- Fixing point for one electric cable on the frame of a crane's hoist. The cable is held with an ordinary cable tie.
- Cables: Ø8 to Ø10.7, hanging free for up to about 0.65 m between fixings; a few newtons each.
- Seats: lower edges of steel plates 25 and 30 thick, which the cable crosses at right angles, and flat plate faces. The frame is painted with the lug in place.
- Neighbouring cables run as close as 22 mm from middle to middle.
- The hoist starts, stops and shakes, so the cable's jacket must not chafe.
- Cables are replaced in service, with the lug staying in place.
- 7,500 a year.

Cables that run 22 mm apart leave little width for clips, so each lies lengthwise against the narrow edge of its own lug. The lug is 5 mm thick, thinner than any of the cables, and the tie goes round cable and lug edge together.

A length of 40 mm spans the 30 mm plate edge and steadies the cable along its run. The tie passes through a slot of 24 × 7 mm. Between slot and frame 8 mm remain, which keep the weld out of the slot; beyond it a 5 mm bar holds the tie.

The two free corners are rounded by 5 mm, because the cable bends there and would rub on a sharp one. Tumbling then takes the burr off all cut edges.

Load hardly matters, so it is plain S235, which welds easily. At 7,500 a year a flat laser-cut piece without any bend is a cheap form.

CAD program (CadQuery, mm):

```python
"""Tie lug."""

import cadquery as cq

TIE_LUG = (40, 20, 5)

width, height, thickness = TIE_LUG

slot = (
    cq.Workplane("XY")
    .center(0, height - 8.5)
    .box(width - 16, 7, thickness)
    .edges("|Z")
    .fillet(3)
)

part = (
    cq.Workplane("XY")
    .box(width, height, thickness, centered=(True, False, True))
    .edges("|Z and >Y")
    .fillet(5)
    .cut(slot)
)

result = part
```
